- Joins the roll reducer at a robot's elbow to its wrist, 581 mm from face to face. Every kilogram loads the shoulder drive.
- Datum: the elbow-side face and the roll axis.
- Elbow side: adapter with a spigot 116 mm wide and 4 high, twelve tapped M8 on a 142 mm circle. A 6 mm pin stands 8 out of it on the same circle, midway between two screws.
- Wrist side, at 581: spigot 76 mm wide and 11 long, twelve tapped M8 on a 102 mm circle, in four groups of three. A 6 mm pin hole lies midway between two groups on a 100 mm circle, a quarter turn counter-clockwise from the elbow's pin, seen from the wrist.
- All screws must go in from outside, beside the arm.
- A 32 mm drive tube turns along the axis.
- Users fix torch hoses to one side, near either end.
- Bending: 3,000 N m at the elbow axis, 277 mm behind the datum, falling to nothing 1,114 mm ahead of it. Torsion 800 N m.
- Spatter and dust outside; 1,500 a year.

A round tube suits bending from every side as the arm rolls, and one straight core forms its inside. It is sand cast in A356, because weight out here costs the shoulder dearly.

The tube is 118 to 122 mm outside with walls of 7 to 9 mm. Even the full 3,000 N m gives only 3,000,000 / 64,000 = 47 MPa where it is thinnest. Near the wrist it narrows to 84 mm, so that heads and washers on the 102 mm circle find room behind the flange. There the moment has fallen to about 1,300 N m, and the stress is 39 MPa. Four ribs between the screw groups stiffen this neck.

The flanges are 24 and 20 mm thick, with milled seats behind them, as hardened washers need flat ground. Bores of 116 and 76 mm centre the neighbours, and a pin at each end sets the angle. Two bosses on one side, 344 mm apart, have two M8 threads each for hose brackets.

CAD program (CadQuery, mm):

```python
"""Forearm. Z runs along the roll axis toward the wrist, from the level of the elbow axis; the brief's datum face lies at z = 277."""

import math
import cadquery as cq

LEAD = 0.5
CLEARANCE = 9  # for M8


def polar(r, angle):
    return r * math.cos(math.radians(angle)), r * math.sin(math.radians(angle))


def circle_of(r, count, first=0):
    return [polar(r, first + k * 360 / count) for k in range(count)]


ADAPTER_R, TUBE_ROOT, TUBE_FLANGE, TUBE_R, TUBE_WALL, TUBE_END, END_FLANGE = 81, 277, 24, 60, 8, 858, 20
WRIST_R = 60
ROOT_R, END_R = ADAPTER_R - 1, WRIST_R + 1  # the forearm's flanges
ROOT_SEAT_R, WRIST_GROUPS, SCALLOP_R, SCALLOP_SWEEP, SCALLOP = 63, (45, 135, 225, 315), 69, 15, (50, 4)  # the seats of the flanges' screws
FOREARM_BOSSES = (378, 722)


def outline(corners):
    """Corners (x, y) or (x, y, radius)."""
    sketch = cq.Sketch().polygon([c[:2] for c in corners + corners[:1]])
    for x, y, *radius in corners:
        if radius:
            sketch = sketch.vertices(cq.NearestToPointSelector((x, y, 0))).fillet(radius[0]).reset()
    return sketch


def turned(corners):
    """A round body from its half section (radius, height)."""
    return cq.Workplane("XZ").placeSketch(outline(corners)).revolve(360, (0, 0, 0), (0, 1, 0))


def sink(body, profile, places):
    """Takes a round tool's half section away at each place, given as (point, outward normal)."""
    tool = turned(profile).val()
    for at, normal in places:
        body = body.cut(cq.Workplane(obj=tool.moved(cq.Plane(at, normal=normal).location)))
    return body


def drill_point(d, z):
    return [(d / 2, z), (0, z - 0.3 * d)]


root, end, inner = TUBE_ROOT + TUBE_FLANGE + 1, TUBE_END - END_FLANGE - 1, TUBE_R - TUBE_WALL
forearm = turned([
    (0, TUBE_ROOT), (ROOT_R, TUBE_ROOT), (ROOT_R, root, 2), (ROOT_SEAT_R + 1, root + 1.5), (TUBE_R - 1, root + 11, 10), (TUBE_R + 1, 420, 900),
    (TUBE_R + 1, 736, 20), (42, 776, 40), (42, end - 2, 2), (END_R, end, 2), (END_R, TUBE_END), (0, TUBE_END)])

# four ribs between the wrist's screws
ribs = cq.Workplane("XY").placeSketch(*[
    outline([(0, -wide), (r, -half, 4), (r, half, 4), (0, wide), (-r, half, 4), (-r, -half, 4)]).moved(cq.Location((0, 0, z)))
    for z, r, half, wide in ((738, 55, 7, 14), (end + 4, 59, 8, 16))]).loft()
for angle in (0, 90):
    forearm = forearm.union(ribs.rotate((0, 0, 0), (0, 0, 1), angle))

# drafted bosses with their far edges rounded
boss = outline([(0, -32, 9), (11, -30, 9), (12, 0), (11, 30, 9), (0, 32, 9), (-11, 30, 9), (-12, 0), (-11, -30, 9)])
for z in FOREARM_BOSSES:
    forearm = forearm.union(
        cq.Workplane(cq.Plane((-44, 0, z), (0, 0, 1), (-1, 0, 0)))
        .placeSketch(boss).extrude(26, taper=3)
        .faces("<X").edges().fillet(2))

forearm = forearm.cut(turned([
    (0, TUBE_ROOT - 4), (inner, TUBE_ROOT - 4), (inner, 732, 20), (34, 772, 30), (34, end - 9, 6), (25, end + 1), (25, TUBE_END + 4), (0, TUBE_END + 4)]))

# stepped bores, with a lead-in at the mouth
forearm = sink(forearm, [(0, 0.5), (58 + LEAD, 0.5), (58 + LEAD, 0), (58, -LEAD), (58, -5), (0, -5)], [((0, 0, TUBE_ROOT), (0, 0, -1))])
forearm = sink(forearm, [(0, 0.5), (38 + LEAD, 0.5), (38 + LEAD, 0), (38, -LEAD), (38, -12), (28, -12), (28, -22), (0, -22)],
               [((0, 0, TUBE_END), (0, 0, 1))])

# seats of the flanges' screws
forearm = forearm.cut(
    cq.Workplane("XY", origin=(0, 0, TUBE_ROOT + TUBE_FLANGE)).circle(ADAPTER_R).circle(ROOT_SEAT_R).extrude(5))
near, far = SCALLOP_R - SCALLOP[0] / 2, SCALLOP_R + SCALLOP[0] / 2
scallop = (
    cq.Workplane("XY", origin=(0, 0, TUBE_END - END_FLANGE))
    .moveTo(*polar(far, -SCALLOP_SWEEP))
    .threePointArc((far, 0), polar(far, SCALLOP_SWEEP))
    .tangentArcPoint(polar(near, SCALLOP_SWEEP), relative=False)
    .threePointArc((near, 0), polar(near, -SCALLOP_SWEEP))
    .tangentArcPoint(polar(far, -SCALLOP_SWEEP), relative=False)
    .close()
    .extrude(-SCALLOP[1]))
for group in WRIST_GROUPS:
    forearm = forearm.cut(scallop.rotate((0, 0, 0), (0, 0, 1), group))

# clearance holes
forearm = forearm.cut(
    cq.Workplane("XY", origin=(0, 0, TUBE_ROOT))
    .pushPoints(circle_of(71, 12, 15)).circle(CLEARANCE / 2).extrude(TUBE_FLANGE + 1))
forearm = forearm.cut(
    cq.Workplane("XY", origin=(0, 0, TUBE_END))
    .pushPoints([polar(51, g + k) for g in WRIST_GROUPS for k in (-18, 0, 18)]).circle(CLEARANCE / 2).extrude(-END_FLANGE - 1))

# tapped holes, M8
forearm = sink(forearm, [(0, 1), (4, 1), (4, -10.5), (3.4, -10.5), *drill_point(6.8, -13)],
               [((-70, y, z), (-1, 0, 0)) for z in FOREARM_BOSSES for y in (-20, 20)])

# reamed holes for the dowels
forearm = sink(forearm, [(0, 0.5), (3, 0.5), (3, -9), (2.9, -9), *drill_point(5.8, -10)],
               [((71, 0, TUBE_ROOT), (0, 0, -1)), ((0, 50, TUBE_END), (0, 0, 1))])

result = forearm
```
